Four of these, 2,000 a year, carry the ram's force to the blades of a hand-carried rescue tool. Each joins two 22 mm pins 96 mm apart, one in the ram's clevis and one in a blade's ear. It lies flat against an 18 mm thick web at both ends, with a twin on the web's other side. In the same plane, the next link turns on a clevis pin 41 mm away. Beside the web there is 15.5 mm of room, of which the pin's end needs about 4 mm. At stall the link takes 107 kN in compression and 76 kN in tension, while it swings about 40°. It works outdoors with grease and grit.

A straight pull and push between two pins calls for a flat plate. It is laser cut from 10 mm 42CrMo4, hardened to 46 HRC and phosphated. The eyes are ground after hardening, so the link and its twin share the load evenly.

The eyes have a radius of 20 mm, which leaves 1 mm to the neighbouring link on the clevis. Beside the pin there remain 2 × 9 × 10 = 180 mm², so 76 kN gives 422 MPa in tension. Between the eyes the link narrows to 27 mm to save mass; there 107 kN gives 107,000 / 270 = 396 MPa. Radii of 20 mm lead from the waist into the eyes, so there is no sharp corner. At 10 mm thick, the plate also leaves room for the pin's head and retaining ring.

CAD program (CadQuery, mm):

```python
"""Link."""

import cadquery as cq

PIN_D = 22
LINK_L = 96
LINK_W = 27
LINK_T = 10
LINK_R = 20

pins = [(0, 0), (LINK_L, 0)]

eyes = cq.Workplane("XY").pushPoints(pins).circle(LINK_R).extrude(LINK_T)

link = (
    cq.Workplane("XY")
    .box(LINK_L, LINK_W, LINK_T, centered=(False, True, False))
    .union(eyes)
    .edges("|Z")
    .filter(lambda e: abs(abs(e.Center().y) - LINK_W / 2) < 0.01)
    .fillet(LINK_R)
    .faces(">Z")
    .workplane(origin=(0, 0, 0))
    .pushPoints(pins)
    .hole(PIN_D)
)

result = link
```
